- Ties the two jaws of a small hand-tightened clamp together at the hinge and lets each jaw turn on its own pin.
- Pins: two, 3.5 mm in diameter, parallel, 14.2 mm apart. Both must turn freely in this part.
- Each end lies in a central slot in a cast aluminium ear. The slot is 2.7 mm wide at its far end and 3.1 mm at its mouth.
- Stay within 5 mm of each pin's axis at the ends, or the part strikes the slot's floor as the jaw swings.
- Pull between the pins: 2.04 kN at worst, with the clamp overtightened. No load while it swings.
- Room air, 0 to 150 °C, wiped with isopropanol; it must not rust.
- 100,000 a year.

A flat piece in pure tension, needed 100,000 times a year, is a stamping: C45 strip, pierced and blanked, then tumbled and nickel-plated against rust.

The strip is 2.5 mm thick, which leaves 0.2 mm of play at the slot's narrow end. More play would let an open jaw droop further. The width is 9.5 mm with full round ends, so the end radius of 4.75 mm stays inside the 5 mm allowed. The holes are 3.6 mm, 0.1 mm over the pins, at 14.2 mm pitch.

The weakest section is beside a hole: 2040 N / ((9.5 - 3.6) × 2.5 mm²) = 138 MPa. The pin presses on the hole with 2040 / (3.5 × 2.5) = 233 MPa. Round each hole 2.95 mm of metal remains, more than the strip's thickness, so the rim doesn't bulge when it is pierced.

CAD program (build123d, mm):

```python
"""Link."""

from build123d import *

PIN_Y = 7.1
LINK_HOLE = 3.6
LINK_PITCH = 2 * PIN_Y
LINK_W, LINK_T = 9.5, 2.5

with BuildPart() as link:
    with BuildSketch():
        SlotCenterToCenter(LINK_PITCH, LINK_W, rotation=90)
        with GridLocations(0, LINK_PITCH, 1, 2):
            Circle(LINK_HOLE / 2, mode=Mode.SUBTRACT)
    extrude(amount=LINK_T / 2, both=True)

result = link.part
```
